Inside a robot joint gear, a thin steel cup is fixed to the output flange. This part presses it there, centres it, and carries a shaft through the middle. Heights are in mm from the cup's inner floor, positive toward the output.

- Cup floor: 5 thick, stiff out to 80 diameter, thin beyond. Cup and flange are both bored 40 H5. The driven part's register needs the bore free above 23.
- Screws: eight M14 x 35 on a 60 circle, heads 21 across and 14 high, on the motor side. A coupling turns at -24, and the heads must clear it.
- Shaft: two 6805 bearings (25 x 37 x 7) from -2.5 to 11.5. A 1 mm distance ring and a DIN 472 37 x 1.5 circlip hold them from below. A circlip 29.4 across its lugs turns above them, and a 22 x 32 x 7 seal sits from 15.5 to 22.5.

The joint must pass 715 N m by friction. 2,000 a year.

Friction has to carry 715 N m. With 60 kN in each screw and a coefficient of 0.1, the joint holds 8 x 60,000 x 0.1 x 0.030 = 1,440 N m.

The plate under the screw heads is 8 mm thick, which leaves 2 mm between heads and coupling. It is 83 mm across, to support the heads fully. Its edge toward the cup is rounded 2.5 mm, so the flat ends at 78 mm, inside the stiff floor, and cannot pinch the thin part.

A 40 mm js6 spigot runs up through cup and flange, and so centres one on the other. It ends at 23. Only 1.5 mm of wall is left round the bearings, but the bores outside support it. The circlip groove lies in the thick plate.

Between bearings and seal the bore is 31 mm, which passes the turning circlip. All of this is plain turning and drilling in tempered C45 bar.

CAD program (build123d, mm):

```python
"""Clamp ring. Z points toward the output; the cup's inner floor, the brief's zero, lies at z = 59 (BOSS_Z)."""

import math
from build123d import *

EDGE = 0.5  # chamfer on outside edges and lead-ins
SLIP = 0.1  # play of a loose ring on its shaft or in its bore
OUTPUT_BORE_D = 40  # H5, for the clamp ring's js6 spigot, which centres the cup
OUTPUT_COUNT = 8
CUP_CIRCLE = 60
CUP_SCREW_HOLE = 15
CUP_SCREW_START = 180 / OUTPUT_COUNT
BOSS_Z = 59
CLAMP_D, CLAMP_Z, CLAMP_ROUND = 83, 51, 2.5
CLAMP_TOP_Z = 82
CLAMP_BORE_D = 31  # passes the shaft's circlip
SHAFT_SEAL = (22, 32, 7)  # DIN 3760
SHAFT_SEAL_Z = 74.5
SHAFT_BEARING, SHAFT_BEARING_COUNT = (25, 37, 7), 2  # 6805, side by side
SHAFT_BEARING_Z = 56.5
SHAFT_BEARING_TOP_Z = SHAFT_BEARING_Z + SHAFT_BEARING_COUNT * SHAFT_BEARING[2]
BORE_CLIP = (39, 1.6, 1.5, 5.4, 3.6, 2.5, 7)  # DIN 472 37 x 1.5
DISTANCE_RING = (34, SHAFT_BEARING[1] - SLIP, 1)  # keeps the bore circlip's lugs off the inner ring
BORE_CLIP_Z = SHAFT_BEARING_Z - DISTANCE_RING[2]


class Round(float):
    """A fillet radius, where a plain number would be a chamfer."""


CLAMP_SPIGOT_R = OUTPUT_BORE_D / 2
CLAMP_OUTSIDE = [(CLAMP_D / 2, CLAMP_Z, EDGE), (CLAMP_D / 2, BOSS_Z, Round(CLAMP_ROUND)), (CLAMP_SPIGOT_R, BOSS_Z), (CLAMP_SPIGOT_R, CLAMP_TOP_Z, EDGE)]
CLAMP_SEAL_SEAT = [(SHAFT_SEAL[1] / 2, CLAMP_TOP_Z, EDGE), (SHAFT_SEAL[1] / 2, SHAFT_SEAL_Z), (CLAMP_BORE_D / 2, SHAFT_SEAL_Z)]
CLAMP_BEARING_SEAT = [(CLAMP_BORE_D / 2, SHAFT_BEARING_TOP_Z), (SHAFT_BEARING[1] / 2, SHAFT_BEARING_TOP_Z), (SHAFT_BEARING[1] / 2, CLAMP_Z, EDGE)]


def polar(radius, angle):
    return radius * math.cos(math.radians(angle)), radius * math.sin(math.radians(angle))


def broken(corners):
    """The corners of a closed outline, with its chamfers cut."""
    points = []
    for before, (r, z, *size), after in zip(corners[-1:] + corners[:-1], corners, corners[1:] + corners[:1]):
        if size and not isinstance(size[0], Round):
            for other in (before, after):
                part = size[0] / math.dist((r, z), other[:2])
                points.append((r + (other[0] - r) * part, z + (other[1] - z) * part))
        else:
            points.append((r, z, *size))
    return points


def section(corners):
    """A half section with its chamfers and fillets, to be revolved about Z."""
    points = broken(corners)
    with BuildSketch(Plane.XZ) as sketch:
        with BuildLine():
            Polyline(*[point[:2] for point in points], close=True)
        make_face()
        for r, z, *size in points:
            if size:
                fillet(sketch.vertices().sort_by_distance((r, z))[0], float(size[0]))
    return sketch.sketch


def band(inside, outside, low, high, edge=None):
    """The half section of a plain ring or groove."""
    size = (edge,) if edge else ()
    return section([(inside / 2, low, *size), (outside / 2, low, *size), (outside / 2, high, *size), (inside / 2, high, *size)])


def drill_at(hole, circle, angles):
    """Holes of that half section on a circle."""
    tool = Solid.revolve(hole.face(), 360, Axis.Z)
    return [Pos(*polar(circle / 2, angle)) * tool for angle in angles]


def drill(hole, circle, count, start=0):
    """An even ring of holes."""
    return drill_at(hole, circle, [start + k * 360 / count for k in range(count)])


with BuildPart() as ring:
    revolve(section(CLAMP_OUTSIDE + CLAMP_SEAL_SEAT + CLAMP_BEARING_SEAT), Axis.Z)
    revolve(band(SHAFT_BEARING[1] - 1, BORE_CLIP[0], BORE_CLIP_Z - BORE_CLIP[1], BORE_CLIP_Z), Axis.Z, mode=Mode.SUBTRACT)
    add(drill(band(0, CUP_SCREW_HOLE, CLAMP_Z, BOSS_Z), CUP_CIRCLE, OUTPUT_COUNT, CUP_SCREW_START), mode=Mode.SUBTRACT)

result = ring.part
```
